Two AAA cells lie side by side, head to tail, in a hand remote. At one end of the bay they must be joined in series, and that is this part's job.

- Datum: midway between the cells, on the bay's floor. The cells' axes are 5.4 mm to each side and 5.25 mm above the floor.
- One cell offers its plus nub, 3.7 mm across. The other's minus end is reached by a coil spring, 4 mm outside and 3.2 mm inside, which is soldered on here and must be centred. It presses with 3 N.
- A plastic slot takes the part from the open side: 20.1 mm wide and 0.5 mm thick at the floor, 9.5 mm high, backed by a wall. Its walls have 0.5° of draft, so it widens toward the lid. The lid is 11 mm above the floor.
- It has to stay in place when the cells are out.
- Current: 15 mA. Contacts must not rust in a damp room.
- 100,000 a year.

A flat strip can do the whole job, because the wall behind it takes the spring's 3 N. Mild steel DC01, 0.4 mm thick, is embossed and blanked in one die. Nickel plating then covers the cut edges too, keeps off rust and takes solder.

- The plate is 19.8 × 9.5 mm, so it slides into its slot with 0.15 mm a side at the floor.
- A barb on each edge stands out 0.27 mm. It sits 2.5 to 3 mm above the floor, where the draft has opened the gap to 0.17 mm. That leaves 0.10 mm, so it bites into the plastic and holds the plate without glue or screws.
- Two dimples, 0.6 mm high, lie on the cells' axes. One meets the plus nub at a definite point. The other, 2.8 mm across at its foot, centres the spring for soldering.
- Both dimples are alike, so the blank is symmetrical.
- The corners are rounded by 0.2 mm, and tumbling takes off the burr.

The model, in FreeCAD:

```python
"""Link plate. x runs across the cells, from midway between them. y = 0 is the edge on the bay's floor, and height above the floor is -y. The dimples point along +z, toward the cells."""

import math
import FreeCAD as App
import Part
from FreeCAD import Vector

rib_draft = 0.6
board_thick = 1.0
remote_wall = 1.3
remote_floor = -board_thick - remote_wall
aaa_d = 10.3
aaa_y = 5.4
aaa_z = remote_floor - aaa_d / 2 - 0.1
contact_thick = 0.4
contact_size = (9, 9.5)
contact_tab = (1.2, 3.5)
contact_corner = 0.2
contact_barb = 0.27
dimple_d = 1.6
dimple_high = 0.6


def tan(degrees):
    return math.tan(math.radians(degrees))


def post(at, d, root, tip, lean=rib_draft):
    """A round post or core pin along z, d across at its tip, which widens toward its root."""
    high = abs(tip - root)
    return Part.makeCone(d / 2 + high * tan(lean), d / 2, high, Vector(*at, root), Vector(0, 0, tip - root))


def contact_corners(cells):
    """The outline of a plate for cells at these places, with a barb on each side that bites into its slot. A single plate has a solder tab."""
    half, tab = max(cells) + contact_size[0] / 2, contact_tab[0] / 2
    side = [(half, -contact_size[1]), (half, -3.2), (half + contact_barb, -3), (half + contact_barb, -2.5), (half, -1), (half, 0)]
    side += [(tab, 0), (tab, contact_tab[1])] if len(cells) == 1 else []
    return side + [(-x, y) for x, y in reversed(side)]


link_cells = [aaa_y, -aaa_y]
dimple_y = aaa_z - remote_floor
cells = link_cells

corners = [Vector(x, y, 0) for x, y in contact_corners(cells)]
outline = Part.makePolygon(corners + corners[:1])
plate = Part.Face(outline).extrude(Vector(0, 0, contact_thick))
upright = [e for e in plate.Edges if e.BoundBox.ZLength > contact_thick / 2]
plate = plate.makeFillet(contact_corner, upright)

dimples, hollows = [
    [post((x, dimple_y), dimple_d, z, z + dimple_high, 45) for x in cells]
    for z in (contact_thick, 0)
]
result = plate.multiFuse(dimples).removeSplitter().cut(hollows)
Part.show(result)
```
